During a cut this piece grips a milling head's spindle and must hold 60 Nm without pushing the spindle off its axis.

Datum: the spindle axis and the piece's own middle plane.
- Spindle land: 51.96 mm diameter. It turns freely when the clamp is open.
- Screw: M12 × 1.5, pulling 4,200 N. It lies in the middle plane, 36 mm to one side of the axis, coming up from below through a fixed pillar. It reaches 22 mm above the axis.
- Pillar: 20 mm diameter, top face 38 mm below the axis. It takes the torque reaction.
- Room: a gear 11 mm behind the middle plane and a wall 12 mm ahead. On the side away from the screw, keep within 42 mm radius; on the screw side, within 54 mm sideways of the axis. Opposite the screw, the worm's sleeve swings in to 33.8 mm sideways of the axis when the worm is released; more than 26 mm above or below the axis, it stands 30 mm sideways.

Everything runs in oil; assume friction of 0.12. Make 600 a year.

Gripping all round keeps the side loads of the grip balanced, so I use a one-piece collar with a slit on the screw side. The torque reaction is not balanced: 60 Nm at a pillar 36 mm off the axis puts 1,670 N sideways on the spindle. Its bearings must take that, and it can shift by their play. It is milled from 20 mm C45 bar, bored 52 mm for 0.04 mm of running play, and slit 2 mm wide last so the bore stays true.

The back opposite the slit is only 5 mm thick and acts as a hinge. From there the screw has a 64.5 mm lever against 28.5 mm for the spindle, so at 4,200 N each half presses with about 9,500 N. Friction holds 2 × 0.12 × 9,500 × 0.026 = 59 Nm. The back carries the difference, 5,300 N over 100 mm², or 53 MPa.

That is 1 Nm short of the 60 Nm needed, with nothing in reserve. So I am asking the clamp lever's designer for a lever 20 mm longer, 90 mm instead of 70 mm. Its ball then stands 109.5 mm from the screw's axis instead of 89.5 mm, and the same hand pull gives 4,200 × 109.5 / 89.5 = 5,100 N at the screw. The longer lever still clears the base and the machine table in its working turn of 45°. With it each half presses with 11,500 N, the collar holds 72 Nm and the back carries 64 MPa.

The lower jaw has a 12.5 mm clearance hole and a flat face 38 mm below the axis, which lands on the pillar. The upper jaw is tapped, with 21 mm of thread in use.

The model, in OpenSCAD:

```openscad
// Clamp collar. A slit collar round the spindle; the screw draws it shut and down on its pillar.
// Drawn upside down: +y points down to the pillar, +x towards the screw.

$fn = 192;
eps = 0.01;

EDGE = 0.5;
CLAMP_D = 52;
CLAMP_W = 20;
CLAMP_HINGE = 5;
JAW_H = 38;
JAW_END = 47;
SLIT = 2;
CLAMP_XY = [36, 19];
CLAMP_M = 12;


module rod(d, start, end) {
    translate([0, 0, start])
        cylinder(d = d, h = end - start);
}

module clamp_outline() {
    back = JAW_H - CLAMP_D / 2 - CLAMP_HINGE;
    translate([back, 0])
        circle(r = JAW_H);
    translate([back, -JAW_H])
        square([JAW_END - back, 2 * JAW_H]);
}

module bore() {
    cylinder(d = CLAMP_D, h = CLAMP_W + 2 * eps, center = true);
    for (side = [0, 1])
        mirror([0, 0, side])
            translate([0, 0, CLAMP_W / 2 - EDGE])
                cylinder(r1 = CLAMP_D / 2, r2 = CLAMP_D / 2 + EDGE + eps, h = EDGE + eps);
}

module collar() {
    difference() {
        linear_extrude(CLAMP_W, center = true)
            clamp_outline();
        bore();
        translate([0, -SLIT / 2, -CLAMP_W / 2 - eps])
            cube([JAW_END + eps, SLIT, CLAMP_W + 2 * eps]);
        translate([CLAMP_XY[0], 0, 0])
            rotate([-90, 0, 0]) {
                rod(CLAMP_M + 0.5, 0, JAW_H + eps);
                rod(CLAMP_M, -JAW_H - eps, eps);
            }
    }
}

collar();
```
